A conveyor's countershaft is shifted along the boom to tension its V-belts, and all the work is done from under the beams. Each of its two bearings stands on a beam and is held by two upright M12 bolts, put in from below through slots 13.5 mm wide. The beam's underside is 40 mm wide, with the slots along its middle.

Design the piece between the beam's underside and each bolt's head, which is 18 mm across flats with an 18 mm spring washer. It must bridge the slot and move with the bolt. On each beam an M10 jack screw pushes one of the two along its slot, with its axis 13 mm below the beam and in line with the bolt. The V-belts load the nearer bearing with about 3.3 kN, and the screw must overcome that. Four go into each conveyor, so 1,200 a year, exposed to dust and rain.

The jack screw needs a flat face to push on; against the bolt itself it would press on a thread. A drilled block does this and serves as the bolt's washer too. It is sawn from 25 × 20 mm S235 flat bar, 25 mm long, with one 13.5 mm hole.

The block is 25 mm square on the beam, so it rests on 5.75 mm at each side of the slot and stays within the 40 mm flange.

It is 20 mm high. The screw's end covers the band from 8 to 18 mm below the beam, so all of it lands on the block; 15 mm bar would let part of it miss.

The screw's end is chamfered to a flat about 8 mm across, so the push gives 3,300 N / 50 mm² = 66 MPa under it, and mild steel needs no hardening. All four sides are alike, and the block can't be fitted the wrong way round.

CAD program (FreeCAD, mm):

```python
"""Jack pad."""

import FreeCAD as App
import Part
from FreeCAD import Vector

JACK_PAD_W = 25
JACK_PAD_H = 20
METRIC = {4: (7, 2.8, 3.2, 4.3, 9, 0.8, 4.5), 5: (8, 3.5, 4.7, 5.3, 10, 1, 5.5), 6: (10, 4, 5.2, 6.4, 12, 1.6, 6.6), 8: (13, 5.3, 6.8, 8.4, 16, 1.6, 9),
          10: (16, 6.4, 8.4, 10.5, 20, 2, 11), 12: (18, 7.5, 10.8, 13, 24, 2.5, 13.5), 16: (24, 10, 14.8, 17, 30, 3, 17.5), 20: (30, 12.5, 18, 21, 37, 3, 22)}
CLEAR = {d: row[6] for d, row in METRIC.items()}

pad = Part.makeBox(JACK_PAD_W, JACK_PAD_W, JACK_PAD_H, Vector(-JACK_PAD_W / 2, -JACK_PAD_W / 2, 0))
hole = Part.makeCylinder(CLEAR[12] / 2, JACK_PAD_H + 2, Vector(0, 0, -1))
pad = pad.cut(hole)

result = pad
Part.show(result)
```
